At the end of a packaging gripper, this bellows suction cup seals on cartons' tops or rigid packs, draws them up 20 mm at 0.6 bar of vacuum and springs back when vented. It hangs on a two-piece fitting: measured down from the top seat, which must be flat to at least 17 mm across, a 10.5 mm bore runs 6 mm to a downward-facing shoulder, under which a 17 mm collar with a 0.5 mm rounded edge sits, put in from the work side. It carries 0.5 kg and a 40 N pull-off, tilts 15° each way on approach, seals on tops down to 100 mm radius and must not let the lifted pack twist, all within 45 mm of free height, 48 mm across and 15 g. Board dust is abrasive, the air is at 5 to 50 °C, and 100,000 are needed a year.

Lift, spring return and tilt can all come from one soft body, so this is a single injection moulding in TPU of 65 Shore A, which stands up to board dust.

Two folds of 12.4 mm pitch and a conical lip give the 20 mm within a 40 mm height.  The 1.5 mm wall folds easily, and six 0.3 mm pads round each crest help it stay round under vacuum. Spacers on the faces below drop into the channels between the pads and limit twist. Inner ribs, 0.4 mm high, keep an air path through closed folds.

The 41.4 mm lip thins from 1.2 to 0.4 mm to follow curved tops. Both waists are over 21 mm inside, so the 17 mm collar passes. The collar's flat face bears on 97 mm² of the shoulder, at 0.41 MPa under 40 N.

The gate sits on the thick collar. Cutting it off leaves a 2.2 mm mark, clear of the seat.

The part in build123d (millimetres):

```python
"""Cup, standing with its lip on z = 0 and its top seat at z = 40."""

from functools import partial
from math import cos, radians, sin, tan
from build123d import *

HEIGHT = 40
BORE_D = 10.5
BORE_ROUND = 0.3
SEAT_D = 17.2
NECK_D = 18.4
CHAMFER_H = 1
CHAMFER_ROUND = 0.5
COLLAR_H = 3.8
COLLAR_TAPER = 8
NECK_TAPER = 13
NECK_BLEND = 3
BORE_LENGTH = 6
SHOULDER_D = 17  # takes the collar of the fitting
SHOULDER_ROUND = 0.5  # leads the fitting in
MARK_D = 2.2  # round mark on the collar, where the gate is cut off below the surface, clear of the seat
MARK_DEPTH = 0.2
MARK_POINT = 118  # its floor is the cutter's cone
FOLD_PITCH = 12.4
LOWER_CREST_Z = 11.3
CREST_CORNER_D = 43
CONE_SLOPE = 32
CREST_ROUND = 1.6
WAIST_ROUND = 0.6
WALL = 1.5  # keeps the open folds round to 0.75 bar of vacuum
CREST_INNER_ROUND = 0.6
LIP_D = 41.4
LIP_ROOT = 1.2
LIP_EDGE = 0.4  # a finer edge would not fill
LIP_LAND = 0.4  # the flat ring that meets the work first
SECTORS = 6
CHANNEL_ANGLE = 13.5
PAD_H = 0.3
PAD_END_D = 26.5
LOWER_PAD_START_D = 37.5
SPACER_ANGLE = 7.5
SPACER_ROUND = 0.4
SPACER_H = 0.3
SPACER_START_D = 25.5
FOLD_SPACER_END_D = 38.4
LIP_SPACER_END_D = 34
RAMP = 0.4
SIDE_SLOPE = 33  # the mould's jaws lift clear of these sides, and slide over those beside their parting
AIR_RIB_ANGLE = 5
AIR_RIB_H = 0.4
AIR_RIB_START_D = 22.5
AIR_RIB_END_D = 32
UPPER_CREST_Z = LOWER_CREST_Z + FOLD_PITCH
LOWER_WAIST_Z = LOWER_CREST_Z - FOLD_PITCH / 2
UPPER_WAIST_Z = LOWER_CREST_Z + FOLD_PITCH / 2
COLLAR_Z = HEIGHT - COLLAR_H
SHOULDER_Z = HEIGHT - BORE_LENGTH
MARK_Z = (COLLAR_Z + HEIGHT - CHAMFER_H) / 2
COLLAR_R = NECK_D / 2 + (COLLAR_H - CHAMFER_H) * tan(radians(COLLAR_TAPER))
MARK_R = (NECK_D / 2 + COLLAR_R) / 2
CREST_R = CREST_CORNER_D / 2
WAIST_R = CREST_R - FOLD_PITCH / 2 / tan(radians(CONE_SLOPE))


class Flank:
    """A conical face about the cup's axis, through radius r at height z, that rises outwards by slope degrees."""

    def __init__(self, r, z, slope):
        self.r, self.z, self.slope = r, z, slope
        self.rise = tan(radians(slope))

    @classmethod
    def through(cls, inner, outer):
        return cls(*inner, (Vector(outer) - Vector(inner)).get_signed_angle(Vector(1, 0)))

    def at(self, r):
        return r, self.z + (r - self.r) * self.rise

    def at_height(self, z):
        return self.r + (z - self.z) / self.rise, z

    def above(self, r, distance):
        """The point that lies so far above this face at radius r, measured square to it."""
        return r - distance * sin(radians(self.slope)), self.at(r)[1] + distance * cos(radians(self.slope))

    def raised(self, distance):
        return Flank(*self.above(self.r, distance), self.slope)

    def meets(self, other):
        return self.at((other.at(0)[1] - self.at(0)[1]) / (self.rise - other.rise))


NECK = Flank(COLLAR_R, COLLAR_Z, NECK_TAPER - 90)
UPPER_TOP = Flank(CREST_R, UPPER_CREST_Z, -CONE_SLOPE)
UPPER_UNDER = Flank(CREST_R, UPPER_CREST_Z, CONE_SLOPE)
LOWER_TOP = Flank(CREST_R, LOWER_CREST_Z, -CONE_SLOPE)
LOWER_UNDER = Flank(CREST_R, LOWER_CREST_Z, CONE_SLOPE)
LIP_TOP = Flank.through((WAIST_R, LOWER_WAIST_Z), (LIP_D / 2, LIP_EDGE))
LIP_UNDER = Flank.through(LIP_TOP.raised(-LIP_ROOT).at(WAIST_R), (LIP_D / 2 - LIP_LAND, 0))
NECK_FOOT_R, NECK_FOOT_Z = UPPER_TOP.meets(NECK)


def half_section(corners):
    """A sketch in the XZ plane from its corners: (radius, height), or (radius, height, rounding)."""
    with BuildSketch(Plane.XZ) as sketch:
        Polygon(*[corner[:2] for corner in corners], align=None)
        for corner in corners:
            if len(corner) == 3:
                fillet(sketch.vertices().sort_by_distance(corner[:2])[0], corner[2])
    return sketch.sketch


def skin_section():
    """The outside, from the lip over both folds to the seat."""
    return half_section([
        (0, 0),
        (LIP_D / 2, 0),
        (LIP_D / 2, LIP_EDGE),
        (WAIST_R, LOWER_WAIST_Z, WAIST_ROUND),
        (CREST_R, LOWER_CREST_Z, CREST_ROUND),
        (WAIST_R, UPPER_WAIST_Z, WAIST_ROUND),
        (CREST_R, UPPER_CREST_Z, CREST_ROUND),
        (NECK_FOOT_R, NECK_FOOT_Z, NECK_BLEND),
        (COLLAR_R, COLLAR_Z),
        (NECK_D / 2, HEIGHT - CHAMFER_H, CHAMFER_ROUND),
        (SEAT_D / 2, HEIGHT),
        (0, HEIGHT),
    ])


def passage_section():
    """The air passage, from the lip through both waists to the top of the bore."""
    lower_under, lower_top = LOWER_UNDER.raised(WALL), LOWER_TOP.raised(-WALL)
    upper_under, upper_top = UPPER_UNDER.raised(WALL), UPPER_TOP.raised(-WALL)
    pocket = Flank(SHOULDER_D / 2, SHOULDER_Z, NECK.slope)
    return half_section([
        (0, 0),
        (LIP_D / 2 - LIP_LAND, 0),
        (*LIP_UNDER.meets(lower_under), WAIST_ROUND + WALL),
        (*lower_under.meets(lower_top), CREST_INNER_ROUND),
        (*lower_top.meets(upper_under), WAIST_ROUND + WALL),
        (*upper_under.meets(upper_top), CREST_INNER_ROUND),
        (*upper_top.meets(pocket), NECK_BLEND + WALL),
        (SHOULDER_D / 2, SHOULDER_Z, SHOULDER_ROUND),
        (BORE_D / 2, SHOULDER_Z, SHOULDER_ROUND),
        (BORE_D / 2, HEIGHT),
        (0, HEIGHT),
    ])


def pad_end(underside, height):
    """The ramp by which a pad runs out under its fold, just short of the waist."""
    return [underside.above(PAD_END_D / 2 + 1.5 * RAMP * level / PAD_H, -level) for level in (-PAD_H, height)]


def upper_pad_section(height):
    """From the collar down the top cone, round the upper crest and back under it."""
    neck, top, under = NECK.raised(height), UPPER_TOP.raised(height), UPPER_UNDER.raised(-height)
    return half_section([
        (BORE_D / 2, COLLAR_Z),
        *pad_end(UPPER_UNDER, height),
        (*under.meets(top), CREST_ROUND + height),
        (*top.meets(neck), NECK_BLEND - height),
        (*neck.at_height(COLLAR_Z), PAD_H / 2),
    ])


def lower_pad_section(height):
    """Rises out of the cone just above the lower crest, and runs round it and back under it."""
    crest = LOWER_UNDER.raised(-PAD_H).meets(LOWER_TOP.raised(PAD_H))
    top = Flank.through(LOWER_TOP.at(LOWER_PAD_START_D / 2), crest).raised(height - PAD_H)
    under = LOWER_UNDER.raised(-height)
    return half_section([top.at(PAD_END_D / 2), *pad_end(LOWER_UNDER, height), (*under.meets(top), CREST_ROUND + height - PAD_H)])


def spacer_section(flank, end_d, height):
    """A spacer on a face that looks up, with a ramp at each end and its root sunk in the wall."""
    levels = (-SPACER_H, height)
    outer = [flank.above(end_d / 2 - RAMP * level / SPACER_H, level) for level in levels]
    inner = [flank.above(SPACER_START_D / 2 + 2 * RAMP * level / SPACER_H, level) for level in levels]
    return half_section([outer[0], (*outer[1], SPACER_ROUND), inner[1], inner[0]])


def air_rib_section(underside):
    """A rib on the floor of a fold, from the rounding of the waist outwards."""
    floor = underside.raised(WALL)
    return half_section([
        underside.at(WAIST_R),
        floor.above(AIR_RIB_END_D / 2 + RAMP, -AIR_RIB_H / 2),
        floor.above(AIR_RIB_END_D / 2 - RAMP, AIR_RIB_H),
        floor.above(AIR_RIB_START_D / 2 + RAMP / 2, AIR_RIB_H),
    ])


def sector(section, angle):
    """A section revolved evenly to both sides of +x."""
    with BuildPart() as part:
        revolve(section.rotate(Axis.Z, -angle / 2), Axis.Z, angle)
    return part.part


def relief(section, height, angle):
    """A pad or spacer: a sector at its full height, and at each side a ramp that runs on into the wall."""
    sunk = height / 2
    run = (height + sunk) / tan(radians(SIDE_SLOPE))
    top, foot = section(height), section(-sunk)
    with BuildPart() as part:
        add(sector(top, angle))
        for side in (-1, 1):
            turn = Rot(0, 0, side * angle / 2)
            loft([turn * top, turn * Pos(0, side * run, 0) * foot], ruled=True)
    return part.part


def make_moulding():
    """The cup as it leaves the mould, without its runner."""
    pitch = 360 / SECTORS
    pads = [relief(section, PAD_H, pitch - CHANNEL_ANGLE) for section in (upper_pad_section, lower_pad_section)]
    spacers = [
        relief(partial(spacer_section, LOWER_TOP, FOLD_SPACER_END_D), SPACER_H, SPACER_ANGLE),
        relief(partial(spacer_section, LIP_TOP, LIP_SPACER_END_D), SPACER_H, SPACER_ANGLE),
    ]
    air_ribs = [sector(air_rib_section(underside), AIR_RIB_ANGLE) for underside in (UPPER_UNDER, LOWER_UNDER)]

    with BuildPart() as moulding:
        # Outside, with pads and spacers
        revolve(skin_section(), Axis.Z)
        with PolarLocations(0, SECTORS, start_angle=pitch / 2):
            add(pads)
        with PolarLocations(0, SECTORS):
            add(spacers)

        # Air passage, with its ribs and the lead-in of the bore
        revolve(passage_section(), Axis.Z, mode=Mode.SUBTRACT)
        with PolarLocations(0, SECTORS):
            add(air_ribs)
        fillet(moulding.edges().group_by(Axis.Z)[-1].sort_by(SortBy.RADIUS)[0], BORE_ROUND)
    return moulding.part


moulding = make_moulding()
floor_r = MARK_R - MARK_DEPTH
mark = half_section([
    (floor_r - MARK_D / 2 / tan(radians(MARK_POINT / 2)), MARK_Z),
    (MARK_R + MARK_DEPTH, MARK_Z),
    (MARK_R + MARK_DEPTH, MARK_Z + MARK_D / 2),
    (floor_r, MARK_Z + MARK_D / 2),
])
with BuildPart() as cup:
    add(moulding)

    # Round mark that the gate cutter leaves on the collar
    revolve(mark, Axis((0, 0, MARK_Z), (1, 0, 0)), mode=Mode.SUBTRACT)

result = cup.part
```
